This rear housing half carries a vacuum gauge's electronics on a 15 mm upright tube, indoors. In mm from the tube axis at mid-housing (y back, z up, seam y 0): tube flats 6 long lie at y 6.2, z −41 and −16, their straps screwed at x ±12, y 3; the board's back is y 8.6, screwed at x/z ±12.5/41, −18/−2 and −19.5/−41; all screws are 2.2×8 tapping; the board is cut away for the tube right of x −15 below z −6, and has a wire socket, plugged from the front, at 11/−1; a 15.3 wide jack leaves the top; trimmers turn from the left at y 3, z 41.5, 34 and −34; a 2.3 lead sleeve is held at 18.5/−16. The 57×96 lid has 1×2 end lips and 6 wide hooks at x ±24.9, z ±24, catching from y 3.1 on a 20° slope; 38° dovetail strips, 14.85×1.3, back at x ±26.65, have 3.2 studs and 8×3.2 ridges, the left sliding ±15; a 35 square label sits behind at z 23.5. Loads: 100 N down on the jack, 50 N knocks at z 46; 5,000 yearly.

So many seats in one piece call for moulding, here in flame-retardant PC-ABS with walls mostly 2 mm thick.

The tube carries all the load, so twin beams run from wall to wall at each flat and rise to a cradle. They are 1.2 mm thick and 5.8 mm over the pair at y 3. Draft makes this 5.88 mm at y 7.5, the tube's back, which fits the 6 mm flat with 0.06 mm at each end. A knock puts 50 × 87 / 25 = 174 N on the upper cradle or its strap. The plug's push goes into the flats' shoulders.

Bosses of 4.6 mm with 1.8 mm pilots take the screws, and thin ribs back the board beside the jack. Two cheeks, 1.9 mm apart just behind their chamfers and 1.82 mm at the sleeve's centre, squeeze the sleeve by 0.48 mm and open along the mould's pull.

The hook windows start at y 3.25, slightly behind the sloped catches, so the hooks stay bent by about 0.3 mm and keep the seam shut. Slides form these windows. Two slots in the underside let a screwdriver prise the lid. The trimmer holes are 3 mm high and open to the seam.

The part in CadQuery (millimetres):

```python
"""Rear shell. It carries the tube, the board and the wiring; the front shell is only a lid."""

from math import radians, tan
import cadquery as cq

NECK_D = 15
CRADLES = (33, 58)
CRADLE_L = 6
FLAT_Y = 6.2
SADDLE_FOOT = 3
PILOT_D = 1.8
SCREW_X = 12
WIDTH, DEPTH, HEIGHT, MID = 57, 35, 96, 74
CORNER_R, EDGE_R, DRAFT = 6, 0.8, 2
WALL, RIB, INNER_DRAFT, RIB_DRAFT, PLAY = 2, 1, 1, 0.5, 0.1
FLOOR = DEPTH / 2 - WALL
NOTCHES, NOTCH_PITCH, NOTCH_Y, NOTCH_H, NOTCH_FLARE, NOTCH_DEPTH, NOTCH_R = 7, 12, 9.6, 3.2, 15, 1.2, 5
CHANNEL_X, CHANNEL_W, DOVETAIL = 26.5, 15.2, 38
CHANNEL_WALL = 1.4
ROOM_X = CHANNEL_X - CHANNEL_WALL
SEAM_L, SEAM_GAP, SEAM_DEPTH = 48.6, 1.2, 1
LIP_H = 2
LABEL, LABEL_R, LABEL_Z, LABEL_MARGIN, LABEL_RECESS = 35, 2.5, 23.5, 1, 0.6
HOOKS = (-2 * NOTCH_PITCH, 2 * NOTCH_PITCH)  # under the covers, where a grip notch thins the wall
HOOK_W = 6
HOOK_CATCH = 3.1
HOOK_TIP = 6
WINDOW_W, WINDOW_Y = HOOK_W + 6 * PLAY, (HOOK_CATCH + 1.5 * PLAY, HOOK_TIP)  # its edge keeps the hook bent by 0.3
PRY_X, PRY_W, PRY_H = 21, 5, LIP_H + 1  # two slots in the underside let a screwdriver bear on the lip
BOSS_D, RIB_L, BEAM_T = 4.6, 11, 1.2
BEAM_PITCH = CRADLE_L - BEAM_T - 2 * PLAY
SADDLE_SCREWS = [(x, z - MID) for z in CRADLES for x in (-SCREW_X, SCREW_X)]
COVER_TRAVEL = 15  # each way: far enough to bare the screwdriver holes
STUD_W = 3.2
RIDGE_L = 8
DETENT_W = 3
BOARD_T = 1.6
BOARD_Y = 7
BAY_TOP = -6
BOARD_SCREWS = [(-12.5, 41), (12.5, 41), (-18, -2), (-19.5, CRADLES[0] - MID)]  # the first two flank the jack
JACK_W = 15.3
TRIMMERS = {"vacuum": 41.5, "atmosphere": 34, "trip": -34}  # behind the left cover
ROTOR_Y = 3
ACCESS_D = 3
CLIP_X, CLIP_GAP, CLIP_LEAD_IN = 18.5, 1.9, 0.5  # it keeps the sleeved leads off the strap's edge, the lid's hook and the seam


def across(y):
    """The plane at y, drawn on in x and z; it extrudes toward the front."""
    return cq.Workplane("XZ", origin=(0, y, 0))


def half_block(width, height, depth, radius, draft):
    """A drafted block in front of the seam, with its two long edges rounded."""
    return (
        across(0)
        .rect(width, height)
        .extrude(depth, taper=draft)
        .faces("<Y")
        .edges("|Z")
        .fillet(radius)
    )


def end_edges(block):
    return block.edges().filter(lambda e: e.Center().y < -1 and abs(e.Center().z) > HEIGHT / 4)


def shell_outside():
    """The outer form of a shell, solid: grip notches and label recess."""
    block = half_block(WIDTH, HEIGHT, DEPTH / 2, CORNER_R, DRAFT)
    notch_floor = half_block(WIDTH - 2 * NOTCH_DEPTH, HEIGHT, DEPTH / 2 + 0.2, NOTCH_R, DRAFT)
    mouth = NOTCH_H / 2 + (DEPTH / 2 - NOTCH_Y) * tan(radians(NOTCH_FLARE))
    notches = cq.Workplane("YZ")
    for i in range(NOTCHES):
        z = (i - (NOTCHES - 1) / 2) * NOTCH_PITCH
        notches = notches.polyline([
            (-NOTCH_Y, z - NOTCH_H / 2),
            (-NOTCH_Y, z + NOTCH_H / 2),
            (-DEPTH / 2, z + mouth),
            (-DEPTH / 2, z - mouth),
        ]).close()
    notches = notches.extrude(WIDTH, both=True).cut(notch_floor)
    label = LABEL + 2 * LABEL_MARGIN
    recess = (
        across(LABEL_RECESS - DEPTH / 2)
        .center(0, LABEL_Z)
        .placeSketch(cq.Sketch().rect(label, label).vertices().fillet(LABEL_R))
        .extrude(WALL, taper=-10)
    )
    return end_edges(block).fillet(EDGE_R).cut(notches).cut(recess)


def half_shell():
    """What both shells share, lying in front of the seam."""
    room = half_block(2 * ROOM_X, HEIGHT - 2 * WALL, FLOOR, WALL, INNER_DRAFT)
    room = end_edges(room).fillet(EDGE_R)
    root, flank = CHANNEL_X + CHANNEL_W / 2 * tan(radians(RIB_DRAFT)), 3
    channels = (  # half of each dovetail channel
        cq.Workplane("XY")
        .polyline([
            (CHANNEL_X, 0),
            (root, -CHANNEL_W / 2),
            (root + flank, flank * tan(radians(DOVETAIL)) - CHANNEL_W / 2),
            (root + flank, 0),
        ])
        .close()
        .extrude(HEIGHT, both=True)
        .mirror("YZ", union=True)
    )
    # shadow gap along the seam
    gap = across(0).rarray(1, HEIGHT, 1, 2).rect(SEAM_L, 2 * SEAM_DEPTH).extrude(SEAM_GAP / 2)
    shell = shell_outside().cut(room).cut(channels).cut(gap)
    # the left cover's stud runs in a slot, the right one's is held
    for x, length in (-CHANNEL_X, 2 * COVER_TRAVEL), (CHANNEL_X, 4 * PLAY):
        shell = shell.cut(
            across(0).center(x, 0).rect(2 * WALL, STUD_W + length).extrude(STUD_W / 2 + 2 * PLAY)
        )
    detents = (  # detents for the covers' ridges
        across(0)
        .pushPoints([(CHANNEL_X, 0), *[(-CHANNEL_X, z) for z in (-COVER_TRAVEL, 0, COVER_TRAVEL)]])
        .rect(2 * WALL, DETENT_W)
        .extrude(RIDGE_L / 2 + 3 * PLAY, taper=RIB_DRAFT)
    )
    return shell.cut(detents)


def end_openings():
    """The tube's hole in the underside and the jack's window in the top."""
    hole = cq.Workplane("XY", origin=(0, 0, -HEIGHT / 2)).cylinder(3 * WALL, NECK_D / 2 + 2 * PLAY)
    window = (
        cq.Workplane("ZX", origin=(0, 0, HEIGHT / 2))
        .rect(3 * WALL, JACK_W + 6 * PLAY)
        .extrude(BOARD_Y + 2 * PLAY, taper=RIB_DRAFT)
    )
    return hole.union(window)


def hook_places(x):
    return [(side * x, z) for side in (-1, 1) for z in HOOKS]


def ribs(places, width, height, y, top):
    """Drafted ribs from the floor up to top; width and height are their size at y."""
    grow = 2 * (FLOOR - y) * tan(radians(RIB_DRAFT))
    return (
        across(FLOOR)
        .pushPoints(places)
        .rect(width + grow, height + grow)
        .extrude(FLOOR - top, taper=RIB_DRAFT)
    )


def cones(places, foot_r, top_r, top):
    """Upright cones from the floor up to top."""
    cone = cq.Solid.makeCone(foot_r, top_r, FLOOR - top)
    return across(FLOOR).pushPoints(places).eachpoint(lambda loc: cone.moved(loc), True)


seat = BOARD_Y + BOARD_T

# twin beams from wall to wall, raised in the middle to a cradle that keys into the tube's flat
beam_places = [(0, z - MID + side * BEAM_PITCH / 2) for z in CRADLES for side in (-1, 1)]
tube = (
    cq.Workplane("XY")
    .circle(NECK_D / 2 + PLAY)
    .extrude(-HEIGHT)
    .intersect(cq.Workplane("XY").rect(2 * NECK_D, 2 * FLAT_Y).extrude(-HEIGHT))
)
beams = (
    ribs(beam_places, 2 * ROOM_X, BEAM_T, SADDLE_FOOT, seat)
    .union(ribs(beam_places, 2 * SCREW_X, BEAM_T, SADDLE_FOOT, SADDLE_FOOT))
    .cut(tube)
)

# two cheeks across the upper beams squeeze the lead sleeve
cheek_x = (CLIP_GAP + RIB) / 2
clip = (
    ribs(
        [(CLIP_X + side * cheek_x, CRADLES[1] - MID) for side in (-1, 1)],
        RIB, BEAM_PITCH + BEAM_T, SADDLE_FOOT, SADDLE_FOOT,
    )
    .faces("<Y")
    .edges("|Z")
    .filter(lambda e: abs(e.Center().x - CLIP_X) < cheek_x)
    .chamfer(CLIP_LEAD_IN)
)

rebates = (  # rebates for the lips
    across(0)
    .rarray(1, HEIGHT - 2 * WALL, 1, 2)
    .rect(SEAM_L, 2 * (WALL - SEAM_DEPTH + PLAY))
    .extrude(-LIP_H - 2 * PLAY)
)
pry_slots = (  # pry slots
    across(0)
    .pushPoints([(-PRY_X, -HEIGHT / 2), (PRY_X, -HEIGHT / 2)])
    .rect(PRY_W, 2 * WALL)
    .extrude(-PRY_H)
)
windows = (  # windows for the hooks
    across(WINDOW_Y[0])
    .pushPoints(hook_places(ROOM_X))
    .rect(2 * WALL, WINDOW_W)
    .extrude(WINDOW_Y[0] - WINDOW_Y[1])
)
access = (  # screwdriver holes, open to the seam
    cq.Workplane("YZ", origin=(-CHANNEL_X, 0, 0))
    .pushPoints([(0, z) for z in TRIMMERS.values()])
    .slot2D(2 * ROTOR_Y + ACCESS_D, ACCESS_D)
    .extrude(WALL, both=True)
)
shell = (
    half_shell()
    .mirror("XZ")
    .cut(rebates)
    .cut(end_openings())
    .cut(pry_slots)
    .cut(windows)
    .cut(access)
    .union(beams)
    .union(clip)
    # these ribs take the push on the jack and on the socket
    .union(ribs(BOARD_SCREWS[:2], RIB, RIB_L, seat, seat))
    .union(ribs([(0, BAY_TOP + RIB)], RIB_L, RIB, seat, seat))
)
for places, top in (SADDLE_SCREWS, SADDLE_FOOT), (BOARD_SCREWS, seat):  # bosses
    grow = (FLOOR - top) * tan(radians(RIB_DRAFT))
    shell = shell.union(cones(places, BOSS_D / 2 + grow, BOSS_D / 2, top))
    shell = shell.cut(cones(places, PILOT_D / 2 - grow, PILOT_D / 2, top))

result = shell
```
